The hood covers the front half of a hydrogen drone: batteries, valves and the front of the gas cylinder. The crew takes it off by hand for every refill. Datum: the ground under the aircraft's middle; x aft, z up, in mm.

- It rests on the hull's flange, which rises from z = 566 at x = -610 through 619 at -422 and 669 at -226 to 687 at 20. Half width of the flange's rim: 0 at x = -648, 205 at -500, 230 at -300, 242 at 0.
- M3 threads in the flange at x = -476 and 36, both sides, 4.4 in from the rim.
- Highest contents: 715 at x = -345; 748 at x = -117; 797 at x = 22.
- A 10 mm relief pipe stands at x = -136, y = 83, up to z = 794. A second may stand at y = -83.
- Light strips, 8 wide and 13 high, run round the foot; three leads pass inward.
- Behind, it overlaps a band whose front edge is at x = 78, z = 802.
- 15 m/s, rain, sun. 40 a year.

A large, light shell that is open below suits vacuum forming: one raised tool is enough for 40 a year. ASA stands sunlight. The wall is 1.2 mm, and the broad curves of crown and shoulders, which run into each other without a flat between them, stiffen it.

The crown climbs from the nose to about 806 at x = 22, which leaves some 8 mm over the highest part inside. All sides lean inward, so the shell lifts off the tool.

The foot turns out into a flange that follows the hull's rising line. It gives the light strips their seat and has four 3.4 mm holes for captive thumb screws, so no tool is needed.

Two 16 mm holes at x = -136, y = ±83 take soft grommets; the relief pipe passes one, and a blank closes the other until a second pipe is fitted. Three 3.4 mm holes pass the light leads. Four slots, 6 mm wide, run over the light on each side, with 6 mm bridges between them.

The rear edge is at x = 128 on the centre line and overlaps the band by 50 mm.

The part in build123d (millimetres):

```python
"""Hood."""

import functools
import math
from build123d import *

ARM_Z = 585
CLEAR = {3: 3.4, 4: 4.5, 5: 5.5, 6: 6.6, 8: 9}  # ISO 273 medium
DECK_GAP = 60
DECK_LOW = ARM_Z - DECK_GAP // 2
CYLINDER_Y = 83
BARREL_X = (10, 394)
NECK = (34, 83)
RELIEF_X = -63
VENT_CROWN = (790.9, (-0.12, 0.13, 1))
VENT_GROMMET = (9.6, 16, 20, 1.2)
SKIN = 1.2
HULL_ROUND = 8
FOOT_ROUND = 3
HOOD_ROWS = [(-450, 520, -634, 530, 70, 166, 46, 202), (-430, 535, -622, 604, 80, 177, 42, 207), (-405, 550, -568, 660, 84, 183, 45, 214),
             (-370, 565, -486, 704, 85, 188, 44, 221), (-320, 585, -388, 740, 88, 197, 43, 228), (-245, 605, -280, 770, 92, 206, 42, 233),
             (-160, 620, -170, 791, 96, 212, 42, 237), (-60, 630, -60, 803, 98, 215, 44, 239), (60, 635, 60, 808, 100, 213, 46, 238),
             (190, 635, 190, 809, 100, 206, 46, 235)]
HOOD_ROUND = 0.5
LEDGE = [(-610, 566), (-545, 577), (-422, 619), (-334, 645), (-226, 669), (-108, 684), (20, 687)]
NOSE_PLAN = [(-648, 0), (-644, 55), (-632, 111), (-612, 152), (-571, 184), (-500, 205), (-400, 219), (-300, 230), (-200, 237), (-100, 241),
             (0, 242), (100, 241), (230, 239)]
HOOD_END = [(112, 260), (114, 232, 9), (152, 215), (146, 190, 60), (134, 107, 60), (128, 0, 60)]
HOOD_SCREWS = (-476, 36)
SCREW_INSET = 4.4
STRIP_HEIGHT = 13
EYE_SLOT, EYE_SLOT_AT, EYE_SLOT_X, EYE_SLOTS, EYE_BRIDGE, EYE_LEAN = 6, (18, 19), (-446, 30), 4, 6, 15
LIGHT_LEADS = [(-500, -1), (-450, -1), (-450, 1)]
STANDING = (Align.CENTER, Align.CENTER, Align.MIN)


def outline(points, plane=Plane.XY, radius=0):
    """A polygon with rounded corners; a third number gives a corner a radius of its own."""
    radii = [p[2] if len(p) > 2 else radius for p in points]
    with BuildSketch(plane) as sketch:
        Polygon(*[p[:2] for p in points], align=None)
        for size in sorted(set(radii) - {0}):
            corners = sketch.vertices()
            fillet([corners.sort_by_distance((*p[:2], 0))[0] for p, r in zip(points, radii) if r == size], size)
    return sketch.sketch


def boss(d, start, end, spots=((0, 0),), plane=Plane.XY, mode=Mode.ADD):
    with Locations(*[plane.location * Pos(u, v, min(start, end)) for u, v in spots]):
        Cylinder(d / 2, abs(end - start), align=STANDING, mode=mode)


def hole(d, start, end, spots=((0, 0),), plane=Plane.XY):
    boss(d, start, end, spots, plane, Mode.SUBTRACT)


def both_sides(half):
    """A whole outline from its half with y >= 0, which starts on the centre line."""
    return [(x, -y) for x, y in half[:0:-1]] + list(half)


def across(half):
    """A line over the whole width from its half, which ends on the centre line."""
    return list(half) + [(x, -y, *radius) for x, y, *radius in half[-2::-1]]


def beside(points, gap, count=41, tangents=None):
    """Points on the curve that runs at gap to the left of the spline through points."""
    curve = Edge.make_spline([Vector(*p) for p in points], tangents)
    spots = [(curve @ (k / (count - 1)), curve % (k / (count - 1))) for k in range(count)]
    return [(p.X - gap * way.Y, p.Y + gap * way.X) for p, way in spots]


def arch(row, rounding, wall):
    """One section of a cover: crown, shoulder and side facets with rounded creases, drawn in by wall."""
    foot_x, foot_z, crown_x, crown_z, crown, shoulder, drop, foot = row
    up = Vector(crown_x - foot_x, 0, crown_z - foot_z)
    corners = [Vector(-crown, up.length), Vector(crown, up.length), Vector(shoulder, up.length - drop), Vector(foot, 0)]
    edges, last = [], Vector(0, up.length)
    for a, b, c in (corners[:3], corners[1:]):
        start, end = b + (a - b) * rounding, b + (c - b) * rounding
        edges += [Edge.make_line(last, start)] if (start - last).length > 0.01 else []
        edges.append(Edge.make_bezier(start, b, end))
        last = end
    half = Wire([*edges, Edge.make_line(last, corners[-1])])
    spots = [half @ (k / 12) + (half % (k / 12)).cross(Vector(0, 0, wall)) for k in range(13)]
    points = [Vector(foot_x, y, foot_z) + up.normalized() * h for y, h in [(-p.X, p.Y) for p in spots[:0:-1]] + [(p.X, p.Y) for p in spots]]
    return Wire([Edge.make_spline(points, parameters=list(range(25))), Edge.make_line(points[-1], points[0])])


def faired(rows):
    """The rows with one more between each two, on a cubic through their neighbours."""
    ends = [[3 * a - 3 * b + c for a, b, c in zip(*three)] for three in (rows[:3], rows[:-4:-1])]
    padded = [ends[0], *rows, ends[1]]
    middles = [[(9 * (b + c) - a - d) / 16 for a, b, c, d in zip(*padded[n:n + 4])] for n in range(len(rows) - 1)]
    return [row for pair in zip(rows, middles) for row in pair] + [rows[-1]]


def dome(rows, rounding, wall=0):
    return Solid.make_loft([arch(row, rounding, wall) for row in faired(rows)])


@functools.cache
def under_ledge(lift=0, floor=500):
    """All that lies under the hood's parting line, raised by lift."""
    line = beside(LEDGE, lift, 15, [(1, 0, 0), (1, 0, 0)])
    with BuildPart() as prism:
        with BuildSketch(Plane.XZ):
            with BuildLine():
                Spline(*line, tangents=((1, 0), (1, 0)))
                Polyline(line[-1], (260, line[-1][1]), (260, floor), (-720, floor), (-720, line[0][1]), line[0])
            make_face()
        extrude(amount=310, both=True)
    return prism.part


def closed(points, z):
    """A spline through points at height z, closed by a straight line."""
    spots = [Vector(x, y, z) for x, y in points]
    return Wire([Edge.make_spline(spots, parameters=list(range(len(spots)))), Edge.make_line(spots[-1], spots[0])])


def plan_line(half, inset):
    return beside(both_sides(half), inset * math.copysign(1, half[0][0]))


def plan_prism(half, inset=0):
    return Solid.extrude(Face(closed(plan_line(half, inset), 480)), (0, 0, 360))


def upright(points):
    return Solid.extrude(outline(points, Plane.XY.offset(470)).face(), (0, 0, 380))


@functools.cache
def ledge_line():
    return beside(LEDGE, 0, 200, [(1, 0, 0), (1, 0, 0)])


def ledge_height(x):
    line = ledge_line()
    (x0, z0), (x1, z1) = next(((a, b) for a, b in zip(line, line[1:]) if b[0] >= x), line[-2:])
    return z0 + (z1 - z0) * min(max((x - x0) / (x1 - x0), 0), 1)


def blended(form, wall):
    """Rounds the crease between wall and flange."""
    crease = [e for e in form.edges() if e.geom_type == GeomType.BSPLINE and e.bounding_box().size.X > 100 and abs(e.center().Y) < 245 and e.center().Z > DECK_LOW + HULL_ROUND + 1]
    return form.fillet(FOOT_ROUND + wall, crease)


@functools.cache
def hood_form(wall):
    """The hood as it lies on its tool: the outside for 0, the tool for SKIN."""
    return blended(under_ledge(SKIN - wall, 500 - wall) + dome(HOOD_ROWS, HOOD_ROUND, wall), wall)


def hood_trim():
    return upright([(-700, 260), *across(HOOD_END), (-700, -260)])


def side_plane(point, lean, side):
    """A plane on the right or left side, whose top leans outward by lean: x runs aft, y up on the left side and down on the right."""
    return Plane((point[0], side * point[1], point[2]), x_dir=(1, 0, 0), z_dir=(0, side * math.cos(math.radians(lean)), -math.sin(math.radians(lean))))


def flange_screws(half, stations, height):
    """Where screws pass through a pair of flanges: planes on the parting face, with x along the rim."""
    rim, planes = beside(both_sides(half), SCREW_INSET * math.copysign(1, half[0][0]), 601), []
    for station in stations:
        n = min((n for n, p in enumerate(rim) if p[1] > 0), key=lambda n: abs(rim[n][0] - station))
        (x, y), along = rim[n], Vector(*rim[n + 1]) - Vector(*rim[n - 1])
        slope = (height(x + 2) - height(x - 2)) / 4
        planes += [Plane((x, side * y, height(x)), x_dir=(along.X, side * along.Y, slope * along.X), z_dir=(-slope, 0, 1)) for side in (-1, 1)]
    return planes


@functools.cache
def hood_screws():
    return flange_screws(NOSE_PLAN, HOOD_SCREWS, ledge_height)


def flange_holes(planes):
    for plane in planes:
        hole(CLEAR[3], -2 * SKIN, 2 * SKIN, plane=plane)


def light_lead_height(x):
    return ledge_height(x) + SKIN + STRIP_HEIGHT / 2 + 1


def vent_outlets():
    """Planes on the hood's crown, over the regulator's relief port and at its mirror image."""
    z, (nx, ny, nz) = VENT_CROWN
    return [Plane((BARREL_X[0] - NECK[1] + RELIEF_X, side * CYLINDER_Y, z), z_dir=(nx, side * ny, nz)) for side in (1, -1)]


def hood_rim(x, inset):
    """The half width of the hood's outline, drawn in by inset."""
    return min((p for p in beside(both_sides(NOSE_PLAN), -inset, 601) if p[1] > 0), key=lambda p: abs(p[0] - x))[1]


def eye_slots(side):
    """Their plane, which leans with the hood's wall, and start, middle and end of each centre line."""
    (x0, x1), gap, (inset, height) = EYE_SLOT_X, EYE_BRIDGE + EYE_SLOT, EYE_SLOT_AT
    plane, step = side_plane((0, max(y for _, y in NOSE_PLAN), LEDGE[-1][1]), -EYE_LEAN, side), (x1 - x0 + gap) / EYE_SLOTS
    stations = [[x0 + n * step + share * (step - gap) for share in (0, 0.5, 1)] for n in range(EYE_SLOTS)]
    return plane, [[tuple(plane.to_local_coords(Vector(x, side * hood_rim(x, inset), ledge_height(x) + height)))[:2] for x in three] for three in stations]


with BuildPart() as hood:
    add(hood_form(0))
    add(plan_prism(NOSE_PLAN), mode=Mode.INTERSECT)
    add(hood_trim(), mode=Mode.INTERSECT)
    add(hood_form(SKIN), mode=Mode.SUBTRACT)
    flange_holes(hood_screws())
    for plane, lines in map(eye_slots, (-1, 1)):
        with BuildSketch(plane):
            for points in lines:
                SlotArc(Edge.make_three_point_arc(*points), EYE_SLOT)
        extrude(amount=-80, mode=Mode.SUBTRACT)
    for plane in vent_outlets():
        hole(VENT_GROMMET[1], -3 * SKIN, 2 * SKIN, plane=plane)
    for x, side in LIGHT_LEADS:
        hole(CLEAR[3], 0, -side * NOSE_PLAN[-1][1], [(x, light_lead_height(x))], Plane.XZ)

result = hood.part
```
